Two parallel beams, 62 mm high with inner faces 272 mm apart, form a drone's frame, and this part ties them together at each end. Measured from the middle of the beams' end plane, each beam offers holes for M6 bolts at heights of ±21.5 mm and for 5 mm dowels at ±11 mm, all 16 mm in from that plane. The dowels are pressed into this part. Rotor lift bends the part upward with 260 N m at both ends.

At the front, a bracket takes M4 screws at ±88 mm across, 2 and 18 mm up, and two stiffeners take M4 screws at ±119 mm across, ±22 mm up. A small battery, 130 × 48 × 18 mm, is held to the part's inner side by M3 screws at ±25 mm across, 18 mm down, and its lead needs a way through. At the rear, a tray stands 26.2 mm in from the end plane. Both ends use the same part, 800 a year, outdoors in chemical spray.

The load is bending in an upright plane, so the metal belongs at the top and bottom edges. I mill a channel from 6061-T6 and anodise it: 62 mm high, 26 mm deep, with a 6 mm web and 3 mm flanges. The end walls are 12 mm thick, which gives the M6 bolts two diameters of thread.

Five windows lighten the web, and the middle one passes the battery's lead. At the tall windows, 38 mm high, the section keeps 196,000 mm⁴. The stress is 260,000 × 31/196,000 = 41 MPa, against a yield of 240. The outermost windows are only 26 mm high, to leave metal round the stiffeners' screws. Strips 18 mm wide between the windows carry the bracket's threads.

The pocket's corners have a radius of 3.5 mm, which a 7 mm cutter leaves.

CAD program (OpenSCAD, mm):

```openscad
// Cross member. A milled channel with end walls. The origin is the middle of the beams' end plane: X runs across, Y up and Z into the frame.

$fn = 96;

SIDES = [1, -1];  // left, right
BEAM_Y = 149;
BEAM_W = 26;
BEAM_H = 62;
BEAM_IN = BEAM_Y - BEAM_W / 2;
FRAME_ROW = 21.5;
// dowels, pressed into the part, that set it to the beams: diameter, depth of seat, heights
FRAME_PIN = 5;
FRAME_PIN_SEAT = 6;
CROSS_PINS = [-11, 11];
CROSS_DEPTH = 26;
CROSS_WEB = 6;
CROSS_END = 12;
CROSS_FLANGE = 3;
CROSS_WINDOWS = [
    [-20, 20, 19, 12],
    for (side = SIDES, w = [[30, 78, 19, 12], [96, 118, 13, 8]])
        [min(side * w[0], side * w[1]), max(side * w[0], side * w[1]), w[2], w[3]]
];  // ends, half height and radius
CROSS_BOLT = 16;  // from the web's outer face
BRACKET_SCREWS = [for (y = [-88, 88], z = [2, 18]) [y, z]];  // in the cross member
GUSSET_Y = 119;
GUSSET_ROWS = [-22, 22];
DOWEL_GRIP = 0.02;
BACKUP_SCREWS = [for (y = [-25, 25]) [y, -18]];
CLEAR_3 = 3.4;
CLEAR_4 = 4.5;
LEAD_IN = 0.5;
eps = 0.5;

module oblong(x0, x1, y0, y1, r) {
    offset(r = r) offset(delta = -r)
        translate([x0, y0]) square([x1 - x0, y1 - y0]);
}

module web_hole(at, d) {
    translate([at[0], at[1], -eps])
        cylinder(d = d, h = CROSS_WEB + 2 * eps);
}

// Puts a bore in an end face, with its z into the part.
module in_end(side, y) {
    translate([side * BEAM_IN, y, CROSS_BOLT])
        rotate([0, -90 * side, 0])
            children();
}

// A reamed seat with a lead-in at its start; its core ends in the drill's point.
module pin_seat(point = 140) {
    r = (FRAME_PIN - DOWEL_GRIP) / 2;
    core = r - 0.1;
    end = FRAME_PIN_SEAT + 0.5;
    rotate_extrude()
        polygon([
            [0, -eps],
            [r + LEAD_IN + eps, -eps],
            [r, LEAD_IN],
            [r, FRAME_PIN_SEAT],
            [core, FRAME_PIN_SEAT],
            [core, end],
            [0, end + core / tan(point / 2)]
        ]);
}

module cross_bores() {
    for (at = BRACKET_SCREWS) web_hole(at, 4);
    for (at = BACKUP_SCREWS) web_hole(at, CLEAR_3);
    for (side = SIDES, y = GUSSET_ROWS) web_hole([side * GUSSET_Y, y], CLEAR_4);
    for (side = SIDES) {
        for (y = [-FRAME_ROW, FRAME_ROW])
            in_end(side, y)
                translate([0, 0, -eps]) cylinder(d = 6, h = CROSS_END + 2 * eps);
        for (y = CROSS_PINS)
            in_end(side, y) pin_seat();
    }
}

module member() {
    room = BEAM_H / 2 - CROSS_FLANGE;
    difference() {
        translate([-BEAM_IN, -BEAM_H / 2, 0])
            cube([2 * BEAM_IN, BEAM_H, CROSS_DEPTH]);
        translate([0, 0, CROSS_WEB])
            linear_extrude(height = CROSS_DEPTH - CROSS_WEB + eps)
                oblong(CROSS_END - BEAM_IN, BEAM_IN - CROSS_END, -room, room, 3.5);
        for (w = CROSS_WINDOWS)
            translate([0, 0, -eps])
                linear_extrude(height = CROSS_WEB + 2 * eps)
                    oblong(w[0], w[1], -w[2], w[2], w[3]);
        cross_bores();
    }
}

member();
```
